This is the robot's forearm, between the roll joint and the bending wrist. The datum is where the roll axis (x, rearward) crosses the bend axis (z). At the rear a 76 mm flange seats at x = 206, with eight M4 screws on a 65 mm circle. The wrist, 78 mm thick, bends ±120° between a reducer (65 mm body, flange seat at z = 54, eight M3 on 71 mm) and a bearing of 65 mm outside, from z = -52 to -45. Two motors, 40 mm square and 104 mm long, lie along z at x = 96.5, y = ±22, one facing each way; their belts run at z = ±71 under removable covers. Cables enter along the roll axis, and an air valve needs an opening at the side. Hard braking bends the rear seat with 90 N m. Coolant splashes it. Make 1,500 a year.

A hollow box that ends in a fork, with wells on both sides, suits an aluminium sand casting round a core. The box's front wall is 6 mm thick, and the wells' rims are about 4.6 mm at the top.

Both wrist seats are bored to 65 mm in one pass, so they line up without fitting. The reducer alone places the wrist; the bearing's outer ring may slide. Under the reducer a raised pad of 84 mm stiffens the cheek.

Each belt has its own well, with a flat rim for its cover at z = ±78. A motor is longer than the space between the well floors, so each floor has a window milled for its own motor and for the other one's tail.

A 50 mm hole in the box's front wall lets a driver reach the roll joint's screws. A rubber plug then shuts it against the coolant. At the rear, 90 N m pulls the worst of eight screws with 4 x 90 / (8 x 0.065) = 690 N, little for an M4.

The part in build123d (millimetres):

```python
"""Forearm. The origin lies on the roll axis, 290 mm behind the brief's datum: the bend axis stands at x = -290 here."""

import math
from collections import namedtuple
from build123d import *

FOREARM_LENGTH = 290
REAR = (1, 0, 0)
LEFT = (0, -1, 0)
DOWN = (0, 0, -1)
UP = (0, 0, 1)
DRAFT = 1.1
STOCK = 2  # on machined faces of castings
PRINT = 22  # how far a core stands out of its casting
LEAD_IN = 0.5
PLAY = 0.04  # off a pilot's diameter
PITCH = {3: 0.5, 4: 0.7, 5: 0.8, 6: 1, 8: 1.25, 10: 1.5}
Holes = namedtuple("Holes", "spots out d depth kind cored fine", defaults=["drill", 0, 0])


def thread_pitch(holes):
    return holes.fine or PITCH.get(holes.d, 0)


def ring(pcd, count, start=0, centre=(0, 0)):
    turns = [math.radians(start + 360 * k / count) for k in range(count)]
    return [(centre[0] + pcd / 2 * math.cos(t), centre[1] + pcd / 2 * math.sin(t)) for t in turns]


def both(points):
    """The points, and their mirror images across the first axis."""
    return [*points, *[(p[0], -p[1], *p[2:]) for p in reversed(points) if p[1]]]


def oblong(u0, u1, v0, v1, r):
    return [(u0 + r, v0 + r, r), (u1 - r, v0 + r, r), (u1 - r, v1 - r, r), (u0 + r, v1 - r, r)]


def swung(corners, angle, centre=(0, 0)):
    """Corners turned about the origin, and then moved to a centre."""
    cos, sin = math.cos(math.radians(angle)), math.sin(math.radians(angle))
    return [(centre[0] + u * cos - v * sin, centre[1] + u * sin + v * cos, *rest) for u, v, *rest in corners]


def at_x(x, points=((0, 0),)):
    return [(x, y, z) for y, z in points]


def at_y(y, points=((0, 0),)):
    return [(x, y, z) for x, z in points]


def at_z(z, points=((0, 0),)):
    return [(x, y, z) for x, y in points]


def outline(corners, inset=0.0):
    """The face inside a band that is laid anticlockwise round circles (u, v, r); a negative r is a hollow corner."""
    normals, arcs = [], []
    for a, b in zip(corners, corners[1:] + corners[:1]):
        normals.append(math.atan2(b[1] - a[1], b[0] - a[0]) - math.acos((a[2] - b[2]) / math.dist(a[:2], b[:2])))
    for (u, v, r), start, end in zip(corners, normals[-1:] + normals, normals):
        turn = (end - start) % math.tau - (math.tau if r < 0 else 0)
        radius = max(r - inset, 3) if r > 0 else r - inset
        back = (radius - r + inset) / math.cos(turn / 2) if radius != r - inset else 0
        u, v = u - back * math.cos(start + turn / 2), v - back * math.sin(start + turn / 2)
        arcs.append([(u + radius * math.cos(start + turn * k), v + radius * math.sin(start + turn * k)) for k in (0, 0.5, 1)])
    return Face(Wire([e for a, b in zip(arcs, arcs[1:] + arcs[:1]) for e in (Edge.make_three_point_arc(*a), Edge.make_line(a[2], b[0]))]))


def level(axis, at):
    return {"x": Plane.YZ.offset(at), "y": Plane.XZ.offset(-at), "z": Plane.XY.offset(at)}[axis]


def drafted(corners, axis, low, high, inset=0.0, edges=(0, 0), parting=0.0, draft=DRAFT):
    """A body from low to high along an axis that narrows away from the parting; edges: the radii at its two ends, negative for a chamfer."""
    heights = [low, parting, high] if low < parting < high else [low, high]
    sections = [level(axis, h) * outline(corners, inset + abs(h - parting) * math.tan(math.radians(draft))) for h in heights]
    body = Solid.make_loft([s.outer_wire() for s in sections], ruled=True)
    for height, radius in zip((low, high), edges):
        if radius:
            rim = [e for e in body.edges() if abs(tuple(e.center())["xyz".index(axis)] - height) < 0.01]
            body = body.fillet(radius, rim) if radius > 0 else body.chamfer(-radius, None, rim)
    return body


def block(x0, x1, y0, y1, z0, z1):
    return Solid.make_box(x1 - x0, y1 - y0, z1 - z0, Plane((x0, y0, z0)))


def rod(spot, way, d, length, draft=0):
    plane, tip = Plane(spot, z_dir=way), d / 2 - length * math.tan(math.radians(draft))
    return Solid.make_cone(d / 2, tip, length, plane) if draft else Solid.make_cylinder(d / 2, length, plane)


def cut_holes(table):
    """Cuts a table of holes into the part that is being built."""
    for h in table.values():
        r, over = h.d / 2, 2 * STOCK if h.kind in ("pocket", "bore") else 0
        side = [(r, over), (r, -h.depth)]
        if h.kind == "tap":
            core = r - thread_pitch(h) / 2
            side += [(core, -h.depth), (core, -h.depth - 3 * thread_pitch(h))]
        if h.kind == "bore":
            side = [(r + LEAD_IN, 0), (r, -LEAD_IN), (r, -h.depth)]
        section = Face(Wire.make_polygon([(x, 0, z) for x, z in [(0, side[0][1]), *side, (0, side[-1][1])]]))
        tool = Solid.revolve(section, 360, Axis.Z)
        add([Plane(spot, z_dir=h.out).location * tool for spot in h.spots], mode=Mode.SUBTRACT)


Hollow = namedtuple("Hollow", "size ratio torque od flange pcd screw body top depth face bore shaft out_d out_pcd out_count out_screw in_d in_pcd in_screw mount grams")
REDUCER = {
    "J1": Hollow(32, 100, 137, 144, 19, 132, 5, 115, 120, 26.5, 34, 36, 44, 90, 72, 12, 5, 54, 45, 4, "Main", (3200, 950, 400)),
    "J2": Hollow(32, 100, 137, 130, 12, 121, 4, 112, 112, 39.5, 21, 36, 44, 90, 72, 12, 5, 54, 45, 4, "Main", (2880, 560, 400)),
    "J3": Hollow(20, 100, 52, 90, 8, 82, 3, 73, 73, 25.5, 19, 21, 26, 62, 46, 8, 5, 34, 27.5, 3, "J3", (900, 276, 120)),
    "J4": Hollow(17, 50, 16, 82, 7, 74, 3, 64, 64, 28.5, 20, 19, 24, 54, 40, 8, 4, 32, 25.5, 3, "J4", (680, 200, 120)),
}
Cup = namedtuple("Cup", "kind size ratio torque housing pcd count start screw out_d face out_spots centre centre_depth shoulder tail grams")
J5_BORE = 65  # the reducer's body, round a circular spline of 60, and the bearing opposite: one pass bores both cheeks
J5_FLANGE = [(*corner, 5) for corner in ring(67, 8, 22.5)]  # eight flats keep the flange inside the cheek
CUP = {
    "J5": Cup("short cup", 17, 80, 15, [(78, -6, 0), (J5_BORE - PLAY, 0, 18), (49.5, 18, 23)], 71, 8, 22.5, 3, 38, 26, ring(23, 6), 10, 10, -6.5, -22, (430, 105, 60)),
    "J6": Cup("cup", 17, 50, 16, [(48 - PLAY, -13, 0), (79, 0, 9), (60, 9, 30)], 70, 6, 0, 4, 40, 33, ring(29, 4)[1:], 14, 4, -12, -30, (470, 150, 60)),
}
Toothing = namedtuple("Toothing", "pitch width back land groove depth hub flange face")
HTD5, HTD3 = Toothing(5, 9, 1.1, 0.57, 3.2, 2.05, 7.5, 1.2, 11), Toothing(3, 6, 0.8, 0.38, 1.9, 1.3, 6, 1, 7.4)
Belt = namedtuple("Belt", "toothing teeth driven driver")
BELT = {"J1": Belt(HTD5, 66, 36, 24), "J2": Belt(HTD5, 64, 40, 24), "J3": Belt(HTD5, 64, 30, 24), "J4": Belt(HTD5, 49, 24, 18), "Wrist": Belt(HTD3, 90, 24, 24)}


def pitch_radius(toothing, teeth):
    return teeth * toothing.pitch / math.tau


def centres(belt):
    """The distance between the pulleys at which the belt is tight."""
    r1, r2 = pitch_radius(belt.toothing, belt.driven), pitch_radius(belt.toothing, belt.driver)
    free = belt.teeth * belt.toothing.pitch - math.pi * (r1 + r2)
    return (free + math.sqrt(free**2 - 8 * (r1 - r2) ** 2)) / 4


def earth_point(point, out):
    """A bare spot face with a thread for an earth lug."""
    return {"earth seat": Holes([tuple(Vector(point) + Vector(out) * STOCK)], out, 14, STOCK, "pocket"), "earth": Holes([point], out, 4, 9, "tap")}


def cup_spots(joint, centre=(0, 0)):
    return ring(CUP[joint].pcd, CUP[joint].count, CUP[joint].start, centre)


J4_SEAT = -56
FOREARM_HALF = 78
FOREARM_REAR, FORK_ROOT, FORK_GAP, CHEEK_FLOOR, FOREARM_WALL = -72, -224, 42, 50, 6
CHEEK = [(-224, 18, 40), (-274, 83.5, -40), (-298, 9, 36)]  # flare, waist and round end
FOREARM_PLAN = both([(FOREARM_REAR - 10, 48, 10), *CHEEK])
FOREARM_SIDE = both([(FOREARM_REAR - 4, 44, 10), (-104, FOREARM_HALF + STOCK - 10, 10), (-360, FOREARM_HALF + STOCK - 10, 10)])
FOREARM_COVER = both([(-111, 44, 14), *CHEEK])
FOREARM_SCREWS = both([(-114, 50), (-183, 50), (-241, 46.5), (-319, 29)])
COUPLER_WINDOW = oblong(-143, -110, 14, 35, 5)  # lets the couplers' hoses through the floor of the J5 belt's well
FORK_SLOT = both([(FORK_ROOT + 15, 43, -15), (FORK_ROOT + 16, 64, 5), (FORK_ROOT + 16, 75, 5), (-350, 74, 6)])  # its rounded root clears the tool at the ends of J5
J5_ON_FOREARM = (-FOREARM_LENGTH, 0)
J5_SEAT, J5_PAD, J5_CORED, J5_SEAT_PLAY = 54, 84, 59, 0.5  # the reducer sits on a pad that stiffens the cheek
WRIST_MOTOR_ANGLE = 13
WRIST_MOTOR_AT = ring(2 * centres(BELT["Wrist"]), 1, WRIST_MOTOR_ANGLE, J5_ON_FOREARM)[0]
WRIST_PLATE = oblong(-36, 45, -21, 21, 5)
WRIST_PLATE_SCREWS = [(-28, -6.5), (37.5, -12), (37.5, 8)]  # the front one stands over the fork's wall, between the belt's runs
WRIST_MOTOR_WINDOW, ENCODER_NOTCH = oblong(-22.5, 30, -65.5, 22, 4), oblong(22, 46, -55.5, -33.5, 4)
VALVE_FACE = -55.5
VALVE_WINDOW, VALVE_COVER = oblong(-175, -98, -29, 29, 6), oblong(-202, -76, -45, 45, 10)
VALVE_BRACKET_SCREWS = both([(-182, 28), (-90.5, 28)])
J4_FACE = J4_SEAT - REDUCER["J4"].face
ROLL_WEB, ROLL_FLANGE, ROLL_SCREWS, DRIVER_HOLE = 8, 76, ring(65, 8, 22.5), 50
FOREARM_CLIP, FOREARM_EARTH = (-120, 30, 12), (-108, 30, -17)
SIDE_SCREW = (-86, 52)
J5_BUFFER_SCREWS, J5_BUFFER_SEAT = both([(43, 14)]), -55  # about J5
J5_BUFFER_BOSSES = swung(J5_BUFFER_SCREWS, 0, J5_ON_FOREARM)


def by_motor(points, side=1):
    """Points about a wrist motor's axis, in the forearm's frame; side -1 is the J6 motor, turned over."""
    return [(WRIST_MOTOR_AT[0] + p[0], side * (WRIST_MOTOR_AT[1] + p[1]), *p[2:]) for p in points][::side]


FOREARM_HOLES = {
    "pilot": Holes(at_x(FOREARM_REAR), REAR, ROLL_FLANGE, FOREARM_REAR - J4_FACE + ROLL_WEB, "bore", DRIVER_HOLE),
    "flange": Holes(at_x(J4_FACE - ROLL_WEB, ROLL_SCREWS), REAR, 4, 11, "tap through"),
    "J5 bore": Holes(at_z(J5_SEAT, [J5_ON_FOREARM]), UP, J5_BORE, 14, "bore", J5_CORED - 2),
    "J5 screws": Holes(at_z(J5_SEAT, cup_spots("J5", J5_ON_FOREARM)), UP, 3, 7, "tap"),
    "bearing": Holes(at_z(-CHEEK_FLOOR - STOCK, [J5_ON_FOREARM]), DOWN, J5_BORE, 12, "bore", J5_CORED - 2),  # the outer ring floats: the reducer alone places the wrist
    "bracket front": Holes(at_y(VALVE_FACE, VALVE_BRACKET_SCREWS[::3]), LEFT, 4, 8, "tap through"),
    "bracket rear": Holes(at_y(VALVE_FACE, VALVE_BRACKET_SCREWS[1:3]), LEFT, 4, 8, "tap"),
    "clip seat": Holes([(FOREARM_CLIP[0], FOREARM_CLIP[1] - STOCK, FOREARM_CLIP[2])], LEFT, 18, STOCK, "pocket"),
    "clip": Holes([FOREARM_CLIP], LEFT, 4, 10, "tap"),
    **earth_point(FOREARM_EARTH, LEFT),
    "side seat": Holes(at_y(VALVE_FACE - 2, [SIDE_SCREW]), LEFT, 8.5, 3, "pocket"),
    "side screw": Holes(at_y(VALVE_FACE + 1, [SIDE_SCREW]), LEFT, 4, 11.5, "tap"),
    "buffer seats": Holes(at_z(J5_BUFFER_SEAT - STOCK, J5_BUFFER_BOSSES), DOWN, 18, STOCK, "pocket"),
    "buffer": Holes(at_z(J5_BUFFER_SEAT, J5_BUFFER_BOSSES), DOWN, 4, 8.2, "tap"),
    "J5 plate": Holes(at_z(CHEEK_FLOOR, by_motor(WRIST_PLATE_SCREWS)), UP, 4, 7.5, "tap"),
    "J6 plate": Holes(at_z(-CHEEK_FLOOR, by_motor(WRIST_PLATE_SCREWS, -1)), DOWN, 4, 7.5, "tap"),
    "J5 cover": Holes(at_z(FOREARM_HALF, FOREARM_SCREWS), UP, 4, 9, "tap"),
    "J6 cover": Holes(at_z(-FOREARM_HALF, FOREARM_SCREWS), DOWN, 4, 9, "tap"),
}


def forearm_blank():
    """The casting's outside with its two belt wells, parted at z = 0."""
    rim, floor = FOREARM_HALF + STOCK, CHEEK_FLOOR + STOCK
    with BuildPart() as well:
        add(drafted(FOREARM_COVER, "z", floor, rim + 1, FOREARM_WALL, (2.5, 0), rim + 1, 1.5))
        add([rod(spot, UP, 12.5, rim - floor + 3, 1.5) for spot in at_z(floor - 1, FOREARM_SCREWS)], mode=Mode.SUBTRACT)
    with BuildPart() as blank:
        add(drafted(FOREARM_PLAN, "z", -rim - 1, rim + 1))
        add(drafted(FOREARM_SIDE, "y", -70, 70, draft=0), mode=Mode.INTERSECT)
        add([well.part, well.part.mirror(Plane.XY)], mode=Mode.SUBTRACT)
        add(rod((*J5_ON_FOREARM, floor - 1), UP, J5_PAD, J5_SEAT + STOCK - floor + 1, 10))
        add([rod((*J5_ON_FOREARM, side * (floor + 5)), (0, 0, -side), J5_CORED, floor + 5 - FORK_GAP, 3) for side in (1, -1)], mode=Mode.SUBTRACT)
        add([rod(spot, DOWN, 13, 1 - floor - J5_BUFFER_SEAT + STOCK, 3) for spot in at_z(1 - floor, J5_BUFFER_BOSSES)])
    return blank.part


def forearm_core():
    with BuildPart() as core:
        add(drafted(oblong(FORK_ROOT + FOREARM_WALL, -93, -49, 52, 8), "z", -FORK_GAP - 2, FORK_GAP + 2, edges=(4, 4)))
        add([rod((x, 56, z), LEFT, 15, 56 - y + STOCK, 3) for x, y, z in (FOREARM_CLIP, FOREARM_EARTH)], mode=Mode.SUBTRACT)
        add(drafted(FORK_SLOT, "z", -FORK_GAP, FORK_GAP))
        add(rod((FORK_ROOT - 5, 0, 0), REAR, DRIVER_HOLE, 20))
        reach = drafted(oblong(-300, FOREARM_REAR + PRINT, -58 - PRINT, 80, 6), "z", -60, 60)
        add(rod((-100, 0, 0), REAR, DRIVER_HOLE, 30))
        add(rod((J4_FACE - ROLL_WEB + STOCK, 0, 0), REAR, ROLL_FLANGE - 2 * STOCK, 50) & reach)
        add(drafted(VALVE_WINDOW, "y", -90, -40, draft=0) & drafted(oblong(-174.5, -98.5, -58 - PRINT, 0, 4), "z", -40, 40))
    return core.part


with BuildPart() as forearm:
    add(forearm_blank())
    add(forearm_core(), mode=Mode.SUBTRACT)
    add(block(-340, -60, -70, 70, -FOREARM_HALF, FOREARM_HALF), mode=Mode.INTERSECT)
    add(drafted(VALVE_COVER, "y", -70, VALVE_FACE, -1, draft=0), mode=Mode.SUBTRACT)
    for side in (1, -1):  # seat and window of each wrist motor
        add(drafted(by_motor(WRIST_PLATE, side), "z", *sorted((side * CHEEK_FLOOR, side * FOREARM_HALF)), -1.5, draft=0), mode=Mode.SUBTRACT)
        for window in (WRIST_MOTOR_WINDOW, ENCODER_NOTCH):
            add(drafted(by_motor(window, side), "z", *sorted((side * (FORK_GAP - 2), side * FOREARM_HALF)), draft=0), mode=Mode.SUBTRACT)
    add(drafted(swung(J5_FLANGE, 0, J5_ON_FOREARM), "z", J5_SEAT, FOREARM_HALF, -J5_SEAT_PLAY, draft=0), mode=Mode.SUBTRACT)  # seat of the J5 reducer
    add(drafted(COUPLER_WINDOW, "z", FORK_GAP, FOREARM_HALF, draft=0), mode=Mode.SUBTRACT)
    cut_holes(FOREARM_HOLES)

result = forearm.part
```
